Four thin bearings in a robot's wrist get their preload from one nut at the back of a hollow shaft. The shaft has an M60 x 1.5 thread. The nut pushes forward on the flat end of a gear hub, 60 mm inside and 74 mm outside; take that face as datum. A lip seal begins 9 mm behind it, and the bore round the nut is 78 mm. The shaft's thread runs from 2.5 to 8 mm behind the datum.

Besides the preload it may see up to 0.6 kN of gear thrust. It is tightened from behind, on the bench, before the seal is there, and thread locker keeps it from turning. It runs in grease at up to 75 rpm. Plan for 300 a year.

There are only 9 mm in front of the seal and 9 mm of radius between thread and bore, so a standard M60 hexagon nut, 90 mm across its flats, won't fit. A round nut does: 74 mm outside, 2 mm clear of the bore, and 8 mm thick, 1 mm clear of the seal.

With no flats to grip, it has four holes for a pin spanner in its rear face, 4 mm wide and 3 mm deep on a 67 mm circle. That is the middle of the ring, and the face is open on the bench.

The front face bears on a land of 70 mm diameter, raised 0.5 mm. The force stays near the thread, and the outer edge can't touch first.

About 5.5 mm of thread engages. A thrust of 0.6 kN adds only about 1 MPa there, so plain C45 will do without hardening. The nut is turned and threaded from tube, then drilled and blackened.

CAD program (CadQuery, mm):

```python
"""Sleeve nut. Forward is +z, and the gear hub's face, the datum, is at z = -196."""

import cadquery as cq

EDGE = 0.5  # lead-in of turned edges, and height of the land

GEAR_Z = {"roll": -151, "bend": -175, "twist": -191}

# A fine-threaded nut whose land bears on a face at z from below; a pin spanner turns it.
# preloads the four bearings through the gear hub
d = 60
outside = 74
land = 70
thickness = 8
z = GEAR_Z["twist"] - 5
pin = 4
start = z - thickness

nut = (
    cq.Workplane("XY", origin=(0, 0, start))
    .circle(outside / 2)
    .extrude(thickness - EDGE)
    .edges("%CIRCLE")
    .chamfer(EDGE)
)

nut = nut.union(cq.Workplane("XY", origin=(0, 0, start)).circle(land / 2).extrude(thickness))

nut = nut.cut(cq.Workplane("XY", origin=(0, 0, start)).circle(d / 2).extrude(thickness))
nut = nut.faces("<Z or >Z").edges(cq.selectors.RadiusNthSelector(0)).chamfer(EDGE)

pin_holes = (
    cq.Workplane("XY", origin=(0, 0, start))
    .polarArray((d + outside) / 4, 45, 360, 4)
    .circle(pin / 2)
    .extrude(3)
)

result = nut.cut(pin_holes)
```
